A loaded tool hangs from an upright wrist bearing and must stay at the angle where the operator lets go. This part provides the drag between the fixed upper flange and the turning sleeve below. Heights count down from the sleeve's mouth.

- The sleeve's neck is 64 mm across. At 9 mm depth it steps out to a bare steel shoulder 72 mm across.
- A wave spring, 65 mm inside and 78 mm outside, presses down on the part with 600 N. Its lower side is at 3 mm depth.
- A fixed post with a 20 mm collar stands at radius 62 mm and passes the part's full height. It must keep the part from turning.
- A second post turns with the sleeve at the same radius; its tip is at 11 mm depth.
- Drag wanted: about 5 N m, smooth and without grease.
- 80 pieces a year.

Acetal runs dry on steel without sticking, and at 80 a year it can be laser-cut from sheet with no tool. The sheet is 6 mm thick and fills the space between spring and shoulder. It stays 2 mm above the moving post's tip.

The ring rubs on the shoulder between 64.4 and 72 mm, at a mean radius of 34 mm. 600 N × 0.034 m × a friction of about 0.25 gives 5 N m. The outside is 80 mm, so the whole spring has a seat.

The bore clears the neck by 0.4 mm and keeps the ring centred. A fork, 34 mm wide, reaches out to 69 mm and holds on the fixed post. Its slot is 20.4 mm wide, and its prongs pass the post's centre by 7 mm. The slot is open outward, and the ring slides down along the post as it wears. At 62 mm, 5 N m loads a prong with only 81 N.

CAD program (CadQuery, mm):

```python
"""Friction ring. Its fork holds on the fixed post. Under the wave spring's 600 N it drags with 5 N m, so the loaded wrist stays where it is let go.
z = 0 is the upper face, 3 mm below the sleeve's mouth, and z runs down."""

import cadquery as cq

POST_R = 62
POST_COLLAR_D = 20
DRAG_SEAT_D, DRAG_D, DRAG_T, DRAG_PLAY, DRAG_FORK_W, DRAG_FORK_END = 64, 80, 6, 0.4, 34, 69

fork = cq.Workplane("XY").box(DRAG_FORK_END, DRAG_FORK_W, DRAG_T, centered=(False, True, False))
seat = cq.Workplane("XY").circle((DRAG_SEAT_D + DRAG_PLAY) / 2).extrude(DRAG_T)
slot_w = POST_COLLAR_D + DRAG_PLAY
slot = (
    cq.Workplane("XY")
    .center(DRAG_FORK_END, 0)
    .slot2D(2 * (DRAG_FORK_END - POST_R) + slot_w, slot_w)
    .extrude(DRAG_T)
)

result = (
    cq.Workplane("XY")
    .circle(DRAG_D / 2)
    .extrude(DRAG_T)
    .union(fork)
    .cut(seat)
    .cut(slot)
)
```
